Opposite its motor, a camera's tilting head needs a plain support that also lets a cable in along the axis. Heights run outward from the fixed pod's inner face.

The pod's web is 1.5 mm thick, with a 14.3 mm hole and, on an 8.35 mm radius, M1.4 threads at -25° and 155° and a 1.55 mm hole at 180°. Outside it is a 19.2 mm pocket, where two bosses at ±90° stand 14.3 mm apart. The head's bearing, 6 x 10 x 3, lies at -0.5 to -3.5 and must be free to slide. A plastic liner with a 5.06 mm shank and a 7.8 mm head, seated at 1.0, is pressed in. A steel stop pin, 1.5 x 4 mm, must stand in the 180° hole with its inner end at -1.5, in a track cut into the head's side from -0.5 to -1.7; 1 N m on the head loads it with 120 N. The head may also be pushed with 30 N. We need 1,200 a year.

Entering from outside, the piece is a flange with a hollow stub. The stub is 5.99 mm outside, so the bearing can slide on it, and 5.0 mm inside for the liner. Its wall is only 0.5 mm. When the pin stops the head with 120 N, the bearing loads the stub with as much again; with the push of 30 N that makes 150 N at the bearing's middle, 2 mm out, which bends it to about 28 MPa. 7075-T6 yields at about 500 MPa.

A 14.28 mm pilot centres it in the web. The flange is 1 mm thick and has flats 13.9 mm apart, which pass between the bosses and set its angle to within about 7°; the pin then fixes it. An 8 mm counterbore takes the liner's head.

The pin needs a seat that it can't leave. A blind hole 1 mm deep opens towards the web, and a small pad outside thickens the flange to 0.6 mm over the pin's end. The 120 N acts on the pin's free end, at about -1.0, so the pin levers: reckoned at the middle of each hole, the web takes about 290 N, and the seat about 170 N the other way. On the seat's 1.5 x 1 mm that is about 110 MPa, which 7075-T6 bears easily.

Aluminium 7075-T6 suits the thin wall and the pin's seat. Stub, pilot and bore are turned in one chucking, the counterbore in a second; flats, pad and pin seat are milled.

The part in build123d (millimetres):

```python
"""Idler axle."""

import math
from functools import cache
from build123d import *

M14 = 1.4
M16 = 1.6
M2 = 2
CLEAR = {M14: 1.6, M16: 1.8, M2: 2.2}
MF106 = (6, 10, 3)
SLIP = 0.02  # play of a pilot
JOURNAL = 0.01  # play of the stub in the bearing, which stays free to slide
PIN_HOLE = 1.55
POD_SCREW_R, POD_SCREW_ANGLE = 8.35, 135
POD_WEB = 1.5
POD_HOLE = 14.3
BASE_D = 19
BASE_TOP = 2.5
BASE_FLATS = 13.9
BASE_SCREW_ANGLE = 35
IDLER_BORE, IDLER_END, IDLER_SCREW_ANGLE = 5, -3.2, -25
BUSH_HEAD_D = 7.8
BUSH_SEAT = 1
PITCH_PIN_ANGLE = 225
PIN_PAD_D = 3
PIN_PAD_TOP = 3.1
DOWN = (Align.CENTER, Align.CENTER, Align.MAX)


def polar(radius, angle):
    return radius * math.cos(math.radians(angle)), radius * math.sin(math.radians(angle))


BASE_SCREWS, IDLER_SCREWS = ([polar(POD_SCREW_R, angle + turn) for turn in (0, 180)] for angle in (BASE_SCREW_ANGLE, IDLER_SCREW_ANGLE))
AXLE_PIN = polar(POD_SCREW_R, PITCH_PIN_ANGLE - POD_SCREW_ANGLE + 90)


def hole(d, depth):
    """A round hole down from each current location."""
    Cylinder(d / 2, depth, align=DOWN, mode=Mode.SUBTRACT)


def at_height(points, z):
    return [(x, y, z) for x, y in points]


def broken(outline):
    """Corners (diameter, z) or (diameter, z, chamfer) of a turned piece, as points (radius, z)."""
    points, result = [Vector(c[0] / 2, c[1]) for c in outline], []
    for i, (corner, point) in enumerate(zip(outline, points)):
        neighbours = (points[i - 1], points[(i + 1) % len(points)])
        result += [point + (n - point).normalized() * corner[2] for n in neighbours] if len(corner) > 2 else [point]
    return [(p.X, p.Y) for p in result]


def half_section(outline):
    with BuildSketch(Plane.XZ) as section:
        Polygon(*broken(outline), align=None)
    return section.sketch


def journal(bearing):
    return bearing[0] - JOURNAL


BUSH_RECESS_D = BUSH_HEAD_D + 0.2
IDLER_AXLE = [(BASE_D, PIN_PAD_TOP), (BASE_D, POD_WEB), (POD_HOLE - SLIP, POD_WEB), (POD_HOLE - SLIP, 0, 0.3), (journal(MF106), 0),
              (journal(MF106), IDLER_END, 0.3), (IDLER_BORE, IDLER_END), (IDLER_BORE, BUSH_SEAT, 0.2), (BUSH_RECESS_D, BUSH_SEAT), (BUSH_RECESS_D, PIN_PAD_TOP)]


def pin_pad():
    with BuildSketch() as pad:
        SlotCenterPoint([1.5 * v for v in AXLE_PIN], AXLE_PIN, PIN_PAD_D)
    return pad.sketch


@cache
def make_idler_axle():
    """Floats in the head's left bearing and leads the harness in.

    The stop pin stands in a blind seat under the pad and bears on the pod's web; 0.2 off the floor of its track, it can leave neither way.
    """
    with BuildPart() as axle:
        revolve(half_section(IDLER_AXLE), Axis.Z)
        Box(2 * BASE_D, BASE_FLATS, BASE_D, mode=Mode.INTERSECT)
        with BuildSketch(Plane.XY.offset(BASE_TOP)):
            Circle(BASE_D)
            add(pin_pad(), mode=Mode.SUBTRACT)
        extrude(amount=PIN_PAD_TOP - BASE_TOP, mode=Mode.SUBTRACT)
        with Locations(*at_height(IDLER_SCREWS, BASE_TOP)):
            hole(CLEAR[M14], BASE_TOP - POD_WEB)
        with Locations((*AXLE_PIN, BASE_TOP)):
            hole(PIN_HOLE, BASE_TOP - POD_WEB)
    return axle.part


result = make_idler_axle()
```
